A welder grips this piece to lead a robot arm by hand. It also carries the welding torch. It hangs in line with the arm's last axis.

- Above: an adapter of Ø86 with a Ø65.96 pilot 2 mm high, eight M3 threads on a 78.5 mm circle, and a Ø3 dowel on a 76 mm circle, midway between two threads, that stands out 5 mm.
- Below: a spacer with a Ø31.46 pilot 3 mm high, four M6 screws on a 50 mm circle that reach in by 10.2 mm, and a Ø6 dowel on the same circle, midway between two screws, that reaches in by 5 mm. Both dowels lie opposite the button panel.
- A button panel, 49 × 80 × 3 mm, held by four M2 screws 41 × 71 mm apart. Its buttons and board, 35 × 64 mm, need 16 mm behind it.
- An M8 socket with an M8 × 0.5 thread on the side, wired to the board. It faces the torch, a quarter turn clockwise from the panel, seen from above.
- Up to 10 kg in total at the arm's flange. Dust and splashes.

The grip has to be stiff, hollow for the wiring and true at both ends. I turn it from 6061 bar, then mill the panel's side, and anodise it for bare hands and dirty gloves.

It is 140 mm long and Ø68, so a hand fits below the collar. The panel decides the diameter: its flat lies 22 mm from the axis, where the round body is just wide enough for it. A 37 × 66 mm window, 19 mm deep, takes buttons and board, and a rebate 1 mm deep round it holds a gasket. The flat runs out through both sides of the grip, where its edges are blunt, at 130°. A seat closed round the panel would leave a lip 1.3 mm high there, with a sharp edge of 43° that can cut a bare hand. The panel's own long edges stand free instead, so I ask its designer to round them by 0.3 mm. Where the seat's two ends meet the round grip, four edges 4 mm long stay square. The program doesn't break them, so they must be rounded by 0.3 mm too, before anodising.

The Ø86 collar is 14 mm thick. Its screws come from below, outside the grip, so the handle comes off without opening the panel. The M8 socket sits in the collar, above the hand. The lower end keeps a 16 mm floor, so the M6 threads are blind and no dirt gets in through them.

CAD program (CadQuery, mm):

```python
"""Handle. Z points up along its axis, from the arm's flange face, 12 mm above the collar. The panel faces -Y; the torch is on the -X side."""

from math import cos, radians, sin
import cadquery as cq

CLOSE = 0.02
LEAD_IN = 0.5
PITCH = {2: 0.4, 6: 1}
CLEAR = {3: 3.2}
ISO_RECESS = 31.5
COLLAR_D, ADAPTER_Z, COLLAR_Z, HANDLE_D, HANDLE_Z, HANDLE_SOCKET_Z = 86, -12, -26, 68, -152, -19
HANDLE_BORE, KEYPAD_BORE, KEYPAD_BORE_Z, HANDLE_FLOOR = 48, 38, -52, 16
# Bolt circles: count, circle, start
COLLAR_DOWEL, SPACER_DOWEL = (1, 76, 90), (1, 50, 90)
COLLAR_BOLTS = (8, 78.5, 22.5)
BRACKET_BOLTS = (4, 50, 45)
COLLAR_DOWEL_D, COLLAR_DOWEL_LENGTH = 3, 10
SPACER_DOWEL_D, SPACER_DOWEL_LENGTH = 6, 24
PANEL_H, PANEL_R, PANEL_THICK, PANEL_Y, PANEL_Z = 80, 7, 3, -22, -98
PANEL_PLAY = 0.3
WINDOW_W, WINDOW_H, WINDOW_R, WINDOW_DEPTH = 37, 66, 7, 19
PANEL_GASKET_W = 3
PANEL_REBATE = 1
PANEL_SCREWS = [(x, y) for x in (-20.5, 20.5) for y in (-35.5, 35.5)]
SPACER_H = 14
SPACER_PILOT = 3
SPACER_DOWEL_OUT = (SPACER_DOWEL_LENGTH - SPACER_H) / 2


def polar(r, angle):
    return (r * cos(radians(angle)), r * sin(radians(angle)))


def spots(bolts):
    count, circle, start = bolts
    return [polar(circle / 2, start + k * 360 / count) for k in range(count)]


def chamfered(profile):
    """The corners (r, z) of a turned profile; a third number is that corner's chamfer."""
    out = []
    for before, here, after in zip(profile[-1:] + profile[:-1], profile, profile[1:] + profile[:1]):
        corner = cq.Vector(*here[:2])
        cut = [corner + (cq.Vector(*p[:2]) - corner).normalized() * here[2] for p in (before, after)] if len(here) > 2 else [corner]
        out += [(p.x, p.y) for p in cut]
    return out


def tapped(m, engaged):
    """The (diameter, depth) of the thread and of its core, for a screw that goes in by the engaged length."""
    pitch = PITCH[m]
    thread = round(engaged + 1.6 * pitch, 1)
    core = round(m - pitch + 0.001, 2 if m < 3 else 1)
    return (m, thread), (core, round(thread + 2.2 * pitch, 1))


def handle_profile():
    r, bore, pilot, floor, recess = HANDLE_D / 2, HANDLE_BORE / 2, HANDLE_BORE / 2 + 9, HANDLE_Z + HANDLE_FLOOR, HANDLE_Z + SPACER_PILOT + 0.5
    return [(0, recess), (ISO_RECESS / 2, recess), (ISO_RECESS / 2, HANDLE_Z, LEAD_IN), (r, HANDLE_Z, 1), (r, COLLAR_Z - 12), (r + 2, COLLAR_Z - 7), (r + 2, COLLAR_Z),
            (COLLAR_D / 2, COLLAR_Z, 0.5), (COLLAR_D / 2, ADAPTER_Z, 0.3), (pilot, ADAPTER_Z, LEAD_IN), (pilot, ADAPTER_Z - 2.3), (bore, ADAPTER_Z - 2.3),
            (bore, KEYPAD_BORE_Z), (KEYPAD_BORE / 2, KEYPAD_BORE_Z), (KEYPAD_BORE / 2, floor), (0, floor)]


def panel_plane(out=0):
    return cq.Workplane("XZ", origin=(0, PANEL_Y - out, PANEL_Z))


def panel_seat():
    """As wide as the grip, so that it runs out through both sides and leaves no sharp lip."""
    return cq.Sketch().rect(HANDLE_D, PANEL_H + 2 * PANEL_PLAY).vertices().fillet(PANEL_R + PANEL_PLAY)


def window(margin=0):
    return cq.Sketch().rect(WINDOW_W + 2 * margin, WINDOW_H + 2 * margin).vertices().fillet(WINDOW_R + margin)


handle = (
    cq.Workplane("XZ")
    .polyline(chamfered(handle_profile()))
    .close()
    .revolve(360, (0, 0), (0, 1))
    .cut(panel_plane().placeSketch(panel_seat()).extrude(HANDLE_D / 2))
    .cut(panel_plane(PANEL_THICK).placeSketch(panel_seat()).extrude(HANDLE_D / 2 + PANEL_Y, taper=-45))
    .cut(panel_plane().placeSketch(window(PANEL_GASKET_W)).extrude(-PANEL_REBATE))
    .cut(panel_plane().placeSketch(window()).extrude(-WINDOW_DEPTH))
)

# End: bracket screws and spacer dowel
end = cq.Workplane("XY", origin=(0, 0, HANDLE_Z))
for d, depth in tapped(6, 10.5):
    handle = handle.cut(end.pushPoints(spots(BRACKET_BOLTS)).circle(d / 2).extrude(depth))
handle = handle.cut(end.pushPoints(spots(SPACER_DOWEL)).circle((SPACER_DOWEL_D + CLOSE) / 2).extrude(SPACER_DOWEL_OUT + 1))

# Collar: clearance holes and dowel
handle = handle.cut(
    cq.Workplane("XY", origin=(0, 0, COLLAR_Z))
    .pushPoints(spots(COLLAR_BOLTS))
    .circle(CLEAR[3] / 2)
    .extrude(ADAPTER_Z - COLLAR_Z + 0.5)
).cut(
    cq.Workplane("XY", origin=(0, 0, ADAPTER_Z))
    .pushPoints(spots(COLLAR_DOWEL))
    .circle((COLLAR_DOWEL_D + CLOSE) / 2)
    .extrude(-(COLLAR_DOWEL_LENGTH / 2 + 1))
)

# Panel screws
for d, depth in tapped(2, 5):
    handle = handle.cut(panel_plane().pushPoints(PANEL_SCREWS).circle(d / 2).extrude(-depth))

# The spot face and the M8 socket on the torch's side
handle = handle.cut(cq.Workplane("YZ", origin=(-COLLAR_D / 2, 0, HANDLE_SOCKET_Z)).circle(11 / 2).extrude(1))
socket = cq.Workplane("YZ", origin=(1 - COLLAR_D / 2, 0, HANDLE_SOCKET_Z))
for d, depth in ((8, 8), (7.5, (COLLAR_D - HANDLE_BORE) / 2 + 0.5)):
    handle = handle.cut(socket.circle(d / 2).extrude(depth))

result = handle
```
